A 14 mm stainless shaft turns at 2,800 rpm under water and needs steadying just above its impeller. The bush goes into a moulded pump cover from below. The cover has an 18 mm hole (tolerance 0 to -0.12), 14 mm long from its underside, with a 24.3 mm counterbore in the first 4 mm. The counterbore has one flat, 10.15 mm from the axis. The impeller's face runs 2 mm below the cover. Misalignment may load the bush sideways with 16 N. It has only the tank's water to lubricate it, from 6 to 25 °C, and should be replaceable from below. Make 5,000 a year, plus spares.

PTFE runs on stainless with only water between them and doesn't swell in it. The piece is turned from rod, then one flat is milled.

The body is 18.1 mm, so it presses into the hole by 0.1 to 0.22 mm. The press closes the bore, which is therefore cut at 14.4 mm and ends with 0.18 to 0.3 mm of play on the shaft. The flange sits loose in the counterbore, so the bore's lowest 4 mm stay open, with about 0.4 mm of play. A chamfer on the upper end starts it in the hole.

PTFE shrinks more than the cover in cold water, and the press may let go. The 24 mm flange has a flat that keys in the counterbore and stops the bush from turning. If it drops, the impeller catches it after 2 mm, with 2 of the flange's 4 mm still keyed.

The shaft therefore bears on the upper 10 mm only. At 16 N the pressure is 16 / (14 x 10) = 0.11 MPa at 2 m/s. That is a real wear duty for plain PTFE, so its life must be tested.

The part in FreeCAD (millimetres):

```python
"""Guide bush."""

import FreeCAD as App
import Part
from FreeCAD import Vector

JOURNAL_D = 14
GUIDE_D, GUIDE_H, GUIDE_FLANGE, GUIDE_LIP, GUIDE_FLAT, GUIDE_PRESS, GUIDE_BORE = 18, 14, 24, 4, 2, 0.1, JOURNAL_D + 0.4  # the bore closes by the press


def spigot(d, length):
    """A round body from z = 0, with its upper end chamfered."""
    body = Part.makeCylinder(d / 2, length - 0.7)
    tip = Part.makeCone(d / 2, d / 2 - 0.7, 0.7, Vector(0, 0, length - 0.7))
    return body.fuse(tip)


def flatted(d, flat, height):
    """A round rod with a flat toward +x."""
    rod = Part.makeCylinder(d / 2, height)
    return rod.cut(Part.makeBox(d, 2 * d, height + 2, Vector(d / 2 - flat, -d, -1)))


# runs in water; it is pressed in from below, and its flat, deeper than the gap to the impeller, keeps it from turning
bush = spigot(GUIDE_D + GUIDE_PRESS, GUIDE_H)
bush = bush.fuse(flatted(GUIDE_FLANGE, GUIDE_FLAT, GUIDE_LIP))
bush = bush.cut(Part.makeCylinder(GUIDE_BORE / 2, GUIDE_H + 2, Vector(0, 0, -1)))

result = bush.removeSplitter()
Part.show(result)
```
